- Joins a servo motor to the reducer that turns a robot's hand, and closes the reducer's grease room.
- Below: reducer case, 160 mm across, with a 124 mm bore, an O-ring in its face and four M5 threads on a 146 mm circle.
- Above, 33 mm higher: motor flange, 110 mm square, with a 95 mm spigot and four M8 screws on a 130 mm circle, turned 45° from the M5 threads. The motor brings no seal of its own for this face.
- Reducer, adapter and motor are built up on the bench and go into the wrist together, through a 160.06 mm bore.
- Grease must be filled and vented here.
- Motor torque: 11.4 N m at peak. It rides at the end of a 3 m arm.
- 150 a year.

With only 11.4 N m to hold, weight matters more than strength at the end of a long arm, so this is a ring turned from 6061-T6.

Its outside is 159.96 mm. That is as large as the wrist's bore lets through, and it leaves room for both screw circles. The M5 screws stand opposite the flat sides of the motor's flange, outside it, with their heads sunk 6 mm. So the adapter is fixed to the reducer first, and the motor can come off later without opening that joint.

A 3 mm spigot centres the ring in the reducer's bore, and the 95.04 mm bore centres the motor. Both are turned to the same axis, which keeps the input gear true. The lower face is left flat for the reducer's O-ring. The upper one has a groove for a 102 x 2 mm ring under the motor.

Two M8 x 1 ports enter from opposite sides, one for filling and one for venting.

The part in CadQuery (millimetres):

```python
"""J4 adapter."""

import math
import cadquery as cq


def polar(r, angle):
    return (r * math.cos(math.radians(angle)), r * math.sin(math.radians(angle)))


def ring(d, count, first=0):
    """Places on a bolt circle."""
    return [polar(d / 2, first + 360 * k / count) for k in range(count)]


slip = 0.04
grooves = {2: (2.7, 1.6), 3: (4, 2.4)}  # face grooves by O-ring cord: width, depth
pitch = {3: 0.5, 4: 0.7, 5: 0.8, 6: 1, 8: 1.25, 10: 1.5, 12: 1.75, 16: 2, 20: 2.5}
clear = {3: 3.4, 4: 4.5, 5: 5.5, 6: 6.6, 8: 9, 10: 11, 12: 13.5, 16: 17.5, 20: 22}
tap_drill = {3: 2.5, 4: 3.3, 5: 4.2, 6: 5, 8: 6.8, 10: 8.5, 12: 10.2, 16: 14, 20: 17.5}
medium = {"spigot": 95, "circle": 130, "screw": 8}  # 0.8 kW, J4
medium_seal = (102, 2)
turn_case_d = 160
turn_top = 72
turn_motor_z = 105
turn_adapter_screws = ring(146, 4)
turn_adapter_h = turn_motor_z - turn_top
turn_plugs = (22.5, 202.5)
turn_plug_z = 18
turn_adapter_rows = [
    (medium["spigot"] / 2 + slip / 2, -3),
    (62 - slip / 2, -3),
    (62 - slip / 2, 0),
    ((turn_case_d - slip) / 2, 0),
    ((turn_case_d - slip) / 2, turn_adapter_h),
    (medium["spigot"] / 2 + slip / 2, turn_adapter_h),
]


def tapped(body, size, depth):
    """A blind coarse thread, with its tap drill three pitches deeper."""
    return body.cboreHole(tap_drill[size], size, depth, depth + 3 * pitch[size])


def groove(size, z):
    """The face groove of an O-ring, down from z."""
    r, (width, depth) = sum(size) / 2, grooves[size[1]]
    return cq.Workplane("XY", origin=(0, 0, z)).circle(r + width / 2).circle(r - width / 2).extrude(-depth)


def radial(r, angle, z):
    """A workplane on a round face, with Z out of it."""
    return cq.Workplane(cq.Plane((*polar(r, angle), z), (0, 0, 1), (*polar(1, angle), 0)))


def grease_way(body, depth):
    """M8 x 1 for a plug or nipple, and the way on from it."""
    return body.cboreHole(7, 8, 10, depth)


def motor_screws(motor):
    return ring(motor["circle"], 4, 45)


piece = cq.Workplane("XZ").polyline(turn_adapter_rows).close().revolve(360, (0, 0, 0), (0, 1, 0))
piece = piece.edges("%CIRCLE").edges(cq.selectors.RadiusNthSelector(-1)).chamfer(1)
piece = piece.faces(">Z").edges(cq.selectors.RadiusNthSelector(0)).chamfer(1)
piece = piece.faces("<Z").edges().chamfer(0.5)

top = cq.Workplane("XY", origin=(0, 0, turn_adapter_h))
piece = piece.copyWorkplane(top).pushPoints(turn_adapter_screws).cboreHole(clear[5], 9.5, 6)
piece = tapped(piece.copyWorkplane(top).pushPoints(motor_screws(medium)), medium["screw"], 16)
piece = piece.cut(groove(medium_seal, turn_adapter_h))

for a in turn_plugs:
    plug = radial(turn_case_d / 2, a, turn_plug_z)
    piece = grease_way(piece.copyWorkplane(plug).pushPoints([(0, 0)]), turn_case_d / 2)

result = piece
```
